Between the rolling base and the hips of a 1.5 m show robot stands one upright, hidden by a skirt. It joins two horizontal aluminium plates, 5 mm thick and 110 mm square, whose facing sides are 499 mm apart. Their screws sit on a 90 mm square with heads 9.5 mm across, and each plate has a 33 mm hole in the middle.

A bundle of leads about 12 mm thick runs from hole to hole and should be protected. Two radar switches look forward and backward from the upright. Each is 30 mm wide and needs a flat seat, with M3 threads 232 and 278 mm above the lower plate. Design for a bending moment of 45 N m in any direction; sway is more of a worry than strength, as the head is 800 mm higher up. Five a year.

A closed square tube does all three jobs: it is stiff in every direction, gives the radars flat seats and takes the leads inside. A round tube would need brackets for the radars.

I use 40 × 40 × 3 mm extrusion, sawn to 499 mm. Its section modulus is (40⁴ − 34⁴)/240 = 5,100 mm³, so 45 N m makes 8.8 MPa toward a face, and √2 times as much, 12.5 MPa, toward a corner. Bending moves the top by 0.8 mm and tilts it by 0.18°, which together make about 3.3 mm at the head. The 34 mm inside clears the bundle, and the outside stays well clear of the plates' screws.

6063 is the usual alloy for such tube and welds to the aluminium plates, with stress low enough for the softened zone. The only other work is four M3 threads, two in the front wall and two in the back. The 3 mm wall gives each screw six turns.

The model, in build123d:

```python
"""Column."""

from build123d import *

DECK_Z = 205
DECK_T = 5
RADAR_Z = 470
RADAR_HOLES = [(0, -23), (0, 23)]
COLUMN_W = 40
COLUMN_WALL = 3
POST_L = 66
HIP_Z = 785
COLUMN_Z = (DECK_Z + 2 * DECK_T, HIP_Z - POST_L - DECK_T)
ADD = Mode.ADD
CUT = Mode.SUBTRACT


def shifted(points, du=0, dv=0):
    return [(u + du, v + dv) for u, v in points]


def across(axis, at):
    """The sketch plane square to an axis: X holds (y, z), Y holds (x, z) and looks along -y, Z holds (x, y)."""
    return {"X": Plane.YZ.offset(at), "Y": Plane.XZ.offset(-at), "Z": Plane.XY.offset(at)}[axis]


def block(x, y, z, mode=ADD):
    with Locations((sum(x) / 2, sum(y) / 2, sum(z) / 2)):
        Box(abs(x[1] - x[0]), abs(y[1] - y[0]), abs(z[1] - z[0]), mode=mode)


def bosses(d, points, span, axis="Z", mode=ADD):
    with Locations(*[across(axis, sum(span) / 2).location * Pos(*point) for point in points]):
        Cylinder(d / 2, abs(span[1] - span[0]), mode=mode)


def holes(d, points, span, axis="Z"):
    bosses(d, points, span, axis, CUT)


half = COLUMN_W / 2
with BuildPart() as part:
    block((-half, half), (-half, half), (0, COLUMN_Z[1] - COLUMN_Z[0]))
    block((COLUMN_WALL - half, half - COLUMN_WALL), (COLUMN_WALL - half, half - COLUMN_WALL), (0, COLUMN_Z[1]), CUT)
    holes(3, shifted(RADAR_HOLES, 0, RADAR_Z - COLUMN_Z[0]), (-half, half), "Y")

result = part.part
```
